Design the sliding gate rod of a snap hook, 300,000 a year, plated 0.04 mm a face and used in rain. Measured back from the hook's tip, which the rod touches when shut, a 4.5 mm bore begins at 9.6 mm and a fixed screw end blocks it at 26.9 mm; the rod enters from the rear and travels 7 mm, pushed by a thumb up to 8.8 mm off the axis and returned by a 2.5 mm coil spring, 17.7 mm long when shut, seated at 31.9 mm and pressing with 2 to 6 N. The thumb button's tenon enters from the side between 9.0 and 13.0 mm, 2.0 mm thick at its root 2.3 mm off the axis, narrowing 1.5° a side to a round tip of 1.2 mm radius about the axis, where a 1 × 8 mm spring pin, pressed in from the rear, must hold it.

An off-axis thumb tips the rod, so it needs as much length in the bore as the screw allows. At 19.5 mm long, it has 9.9 mm in the bore when shut and stops 0.4 mm short of the screw when open. Its 4.2 mm diameter leaves 0.3 mm of play, and at least 0.14 mm after plating.

The spring's length puts its front end 14.2 mm from the tip, so the tail is hollow: 2.9 mm wide at the mouth and 5.3 mm deep, with a wall of 0.65 mm.

The mortise gives the tenon 0.2 mm a side. Its round floor, 0.15 mm clear, lines up the pin holes. One millimetre of metal between mortise and pocket carries the pin's rear end, and a 1.1 mm hole runs on into the solid nose.

Die-cast zinc suits these tapered hollows. The die half forms the mortise and a slide the pocket; only the pin hole is drilled.

CAD program (OpenSCAD, mm):

```openscad
/* Bolt: the gate rod, shut, with its axis on Y. The hook's tip is at y = 25.7 and the brief's distances run back from it, towards -Y. */

$fn = 96;
eps = 0.01;

TIP_Y = 25.7;
BOLT_D = 4.2;
NOSE_EDGE = 0.5;
TAIL_Y = 6.2;
TAIL_CHAMFER = 0.15;
// the tail is hollow for the spring
POCKET_D = 2.9;
POCKET_L = 5.3;
POCKET_DRAFT = 1;
POCKET_END = TAIL_Y + POCKET_L;
// a side round the button's tenon, and under it; the coats take 0.08 of each
MORTISE_PLAY = 0.2;
FLOOR_PLAY = 0.15;
NECK_T = 2;
NECK_FRONT = 16.7;
NECK_EDGE = 0.4;
SOLE_X = 2.3;
// as thick as the neck at its root; its tip is round about the pin
TENON_L = 4;
TENON_R = 1.2;
TENON_DRAFT = 1.5;
TENON_Y = NECK_FRONT - TENON_L;
PIN_HOLE_D = 1.1;
PIN_HOLE_L = 7.5;

drilled = true;

// Stands its children on the bolt's axis at y, with their Z towards the hook.
module across(y) {
    translate([0, y, 0]) rotate([-90, 0, 0]) children();
}

// The rod, with its nose rounded and its tail chamfered.
module rod() {
    r = BOLT_D / 2;
    l = TIP_Y - TAIL_Y;
    steps = $fn / 4;
    across(TAIL_Y)
        rotate_extrude()
            polygon(concat(
                [[0, 0], [r - TAIL_CHAMFER, 0], [r, TAIL_CHAMFER]],
                [for (i = [0 : steps])
                    let (a = 90 * i / steps)
                    [r - NOSE_EDGE + NOSE_EDGE * cos(a),
                     l - NOSE_EDGE + NOSE_EDGE * sin(a)]],
                [[0, l]]
            ));
}

// The spring's pocket, with its chamfered mouth.
module pocket() {
    r = POCKET_D / 2;
    end_r = r - POCKET_L * tan(POCKET_DRAFT);
    across(TAIL_Y)
        rotate_extrude()
            polygon([
                [0, -eps],
                [r + TAIL_CHAMFER, -eps],
                [r + TAIL_CHAMFER, 0],
                [r - TAIL_CHAMFER * tan(POCKET_DRAFT), TAIL_CHAMFER],
                [end_r, POCKET_L],
                [0, POCKET_L]
            ]);
}

// The button's tenon; with play, the bolt's mortise, whose round floor lines the pin's holes up.
module tenon(play = 0, floor_play = 0) {
    depth = SOLE_X + BOLT_D / 2;
    inset = depth * tan(TENON_DRAFT);

    intersection() {
        // tongue
        translate([SOLE_X - depth, TENON_Y + TENON_L / 2, 0])
            rotate([0, 90, 0])
                hull()
                    for (x = [-1, 1], y = [-1, 1])
                        translate([x * (NECK_T / 2 - NECK_EDGE), y * (TENON_L / 2 - NECK_EDGE), 0])
                            cylinder(h = depth, r1 = NECK_EDGE + play - inset, r2 = NECK_EDGE + play);
        // room
        across(TAIL_Y)
            linear_extrude(TIP_Y - TAIL_Y)
                union() {
                    circle(r = TENON_R + floor_play);
                    translate([0, -BOLT_D / 2]) square(BOLT_D);
                }
    }
}

module bolt() {
    difference() {
        rod();
        pocket();
        tenon(MORTISE_PLAY, FLOOR_PLAY);
        if (drilled)
            across(POCKET_END - eps)
                cylinder(h = PIN_HOLE_L + eps, d = PIN_HOLE_D);
    }
}

bolt();
```
